In a robot's hand, each finger's outer joint must close together with its inner joint, without a motor of its own. Two equal links per finger, one on each side, couple them.

1. One end turns on a fixed 2 mm ground axle in the palm.
2. The other end carries a 2 mm pin (m6, 2.002 to 2.008 mm) that turns in the outer finger bone. The pin must not wander sideways.
3. The two centres are 42.95 mm apart.
4. Each link runs in a gap 1.95 mm wide, between the bone's tongue and the finger's side wall.
5. The load is 60 N, pull or push, at the finger's full grip.
6. Hands get wiped with damp cloths.
7. Eight fingers a robot, 200 robots a year: 3,200 links.

A flat bar with two holes is quickest to cut from sheet. Stainless steel 304 stands the damp cloths without a coating, which would change the holes' fit.

The gap of 1.95 mm takes 1.5 mm sheet and leaves 0.45 mm of side play in all. The link is 4.2 mm wide with round ends. The weakest section is beside the larger hole: 60 N / (2.15 × 1.5 mm²) = 19 MPa. In push, buckling would start near 1,200 N, so the thin sheet is enough.

The two holes differ. One is reamed to 2.05 mm and turns on the axle. The other is drawn at 2.00 mm and reamed to N7, 1.986 to 1.996 mm. That is 0.006 to 0.022 mm smaller than the pin, so it grips the pin, which then stays put between the finger's two links. A common H7 reamer won't do here: it could leave the pin up to 0.008 mm loose. A laser alone doesn't hold such fits, hence the reaming. Tumbling takes off the burrs.

The part in build123d (millimetres):

```python
"""Finger link."""

import math
from build123d import *

X, Y, Z = Vector(1, 0, 0), Vector(0, 1, 0), Vector(0, 0, 1)
WAYS = {"X": X, "Y": Y, "Z": Z}
PLANES = {"X": Plane.YZ, "Y": Plane.XZ, "Z": Plane.XY}  # a sketch across X is in (y, z), across Y in (x, z)
FAR = 2000


def polar(r, angle, about=(0, 0)):
    return about[0] + r * math.cos(math.radians(angle)), about[1] + r * math.sin(math.radians(angle))


def disc(d, *points):
    with BuildSketch() as sketch:
        with Locations(*(p[:2] for p in points or [(0, 0)])):
            Circle(d / 2)
    return sketch.sketch


def lever(a, ra, b, rb):
    """Two eyes and their common tangents."""
    way = math.degrees(math.atan2(b[1] - a[1], b[0] - a[0]))
    lean = math.degrees(math.acos((ra - rb) / math.dist(a, b)))
    with BuildSketch() as sketch:
        with BuildLine():
            ThreePointArc(polar(ra, way + lean, a), polar(ra, way + 180, a), polar(ra, way - lean, a))
            Line(polar(ra, way - lean, a), polar(rb, way - lean, b))
            ThreePointArc(polar(rb, way - lean, b), polar(rb, way, b), polar(rb, way + lean, b))
            Line(polar(rb, way + lean, b), polar(ra, way + lean, a))
        make_face()
    return sketch.sketch


def pad(sketch, axis, start, end, mode=Mode.ADD):
    """Extrudes a sketch along an axis, from one level to another."""
    faces = [Pos(WAYS[axis] * min(start, end)) * (PLANES[axis] * face) for face in sketch.faces()]
    return extrude(faces, abs(end - start), dir=WAYS[axis], mode=mode)


def cut(sketch, axis, start=-FAR, end=FAR):
    pad(sketch, axis, start, end, Mode.SUBTRACT)


def holes(d, points, axis, start=-FAR, end=FAR):
    cut(disc(d, *points), axis, start, end)


PHALANX = 42
LINK_PIN = 2
PLAY = 0.1
ANCHOR = (4.5, -4)
TAIL = (-4.5, -4)


def link_span(length):
    return math.dist(ANCHOR, (TAIL[0], TAIL[1] - length))


length = PHALANX

with BuildPart() as part:
    pad(lever((0, 0), 2.1, (0, -link_span(length)), 2.1), "Y", -0.75, 0.75)
    holes(LINK_PIN + PLAY / 2, [(0, 0)], "Y")
    holes(LINK_PIN, [(0, -link_span(length))], "Y")

result = part.part
```
